One end of a flameproof drive housing has no shaft through it, but its closure must hold a fixed axle for an idling track wheel. Datum: the face where the closure seats on the housing's ring, z outward, mm.

- Ring: 130 across, bore 100 and 32 deep, six M5 threads on a 115 circle, a 4 mm dowel at the top.
- Axle: spigot 25 across and 26 long, shoulder seated at z 17. A plate 36 across and an M8 screw draw it in from inside.
- Hull plate: inner face at z 10 with 0.5 of packing, an open slot 65 wide, and four M8 screws on a 112 circle, 30 degrees above and below the horizontal.
- Cable loops inside come to z -13, up to 41 from the axis.

Loads: 12 bar inside; 775 N across the axle at z 60, and in a turn 441 N along it at the tread, 113 from the axis. The joint with the ring needs a flame path of 25 behind its seal. Mud and rain outside. Make 80 a year.

The flame path sets the depth of the spigot. An O-ring groove takes the first 6 mm and 25 must follow, so the spigot is 32 long, 99.94 across in the 100 bore.

The part is turned from 6061-T6, with spigot and axle bore cut in one chucking so that the wheel runs true to the housing.

At 12 bar the cap is pushed out with 1.2 x π/4 x 100² = 9.4 kN, or 1.6 kN on each M5 screw. Their heads sink 5.5 into the 9.5 flange, so that it lies flat against the packing. The M8 holes are tapped through the flange, outside the flame path.

A boss 64 across fits the hull's slot and reaches z 17. With a web behind it, the axle gets a bore 24.4 long behind its O-ring against the wheel's overhang. The inside is bored out to 90 up to z -9.5, which clears the cable loops by 3.5. A step at the boss's mouth holds the axle's O-ring.

CAD program (OpenSCAD, mm):

```openscad
// Idle cap.

$fn = 96;

TUBE_D = 130;
HULL_X = 222;
CAP_T = 9.5;
SHIM_T = 0.5;  // picked at assembly from 0 to 1, to suit the welded hull
CAP_STATION = HULL_X - SHIM_T - CAP_T;
RING_L = 32;
SPIGOT_D = 100;  // IEC 60079-1 spigot joint, over 25 long behind the O-ring
CAP_GROOVE = [-2.5, -5.9];
CAP_PCD = 115;
CAP_COUNTERBORE = [10, 5.5];  // diameter, depth
DOWEL_HOLE = 4;  // diameter in the ring, H7 for an ISO 2338 m6 pin; the cap's hole is 0.2 wider
MOUNT_PCD = 112;
CAP_BOSS_D = 64;
SPIGOT_PLAY = 0.06;
SHAFT_D = 25;
SHAFT_O_RING_SEAT = [27.4, 2.1];  // diameter, depth
STUB_STATION = 229;
CLEAR_M5 = 5.5;
FAR = 1000;
eps = 0.01;

// The points of a bolt circle.
function ring(pcd, count, start = 0) =
    [for (k = [0 : count - 1])
        let (a = start + 360 * k / count)
        pcd / 2 * [cos(a), sin(a)]];

CAP_SCREWS = ring(CAP_PCD, 6);
CAP_DOWEL = [[0, CAP_PCD / 2]];
MOUNT_SCREWS = [for (p = ring(MOUNT_PCD, 6, 30)) if (abs(p[0]) > 1) p];

function toward(spot, end, length) = spot + (end - spot) / norm(end - spot) * length;

// A round piece, through [diameter, z] or [diameter, z, chamfer].
module turned(points) {
    n = len(points);
    spots = [for (p = points) [p[0] / 2, p[1]]];
    rotate_extrude($fn = 192)
        polygon([
            for (k = [0 : n - 1])
                each len(points[k]) == 3
                    ? [for (end = [spots[(k + n - 1) % n], spots[(k + 1) % n]])
                        toward(spots[k], end, points[k][2])]
                    : [spots[k]]
        ]);
}

// Round holes through the piece, to both sides of z = 0.
module pierce(points, d) {
    for (p = points)
        translate(p)
            cylinder(d = d, h = 2 * FAR, center = true);
}

function groove(d, floor_d, start, end) =
    [[d, start], [floor_d, start], [floor_d, end], [d, end]];

// The step in the mouth of a bore for the O-ring that seals along its shaft, from the bore outward.
function o_ring_seat(z) =
    let (d = SHAFT_O_RING_SEAT[0], depth = SHAFT_O_RING_SEAT[1])
    [[SHAFT_D, z - depth, 0.3], [d, z - depth], [d, z, 0.3]];

// Boss, flange, O-ring groove and spigot.
function cap_outside(boss_z) =
    let (d = SPIGOT_D - SPIGOT_PLAY)
    [
        [CAP_BOSS_D, boss_z, 1],
        [CAP_BOSS_D, CAP_T],
        [TUBE_D, CAP_T, 1],
        [TUBE_D, 0, 0.5],
        [d, 0],
        each groove(d, SPIGOT_D - 4, CAP_GROOVE[0], CAP_GROOVE[1]),
        [d, -RING_L, 1]
    ];

module cap_holes() {
    pierce(CAP_SCREWS, CLEAR_M5);
    for (p = CAP_SCREWS)
        translate([p[0], p[1], CAP_T - CAP_COUNTERBORE[1]])
            cylinder(d = CAP_COUNTERBORE[0], h = CAP_COUNTERBORE[1] + eps);
    pierce(MOUNT_SCREWS, 8);
    pierce(CAP_DOWEL, DOWEL_HOLE + 0.2);
}

boss = STUB_STATION - CAP_STATION;

difference() {
    turned([
        each cap_outside(boss),
        [90, -RING_L, 0.5],
        [90, -CAP_T],
        [SHAFT_D, -CAP_T, 0.5],
        each o_ring_seat(boss)
    ]);
    cap_holes();
}
```
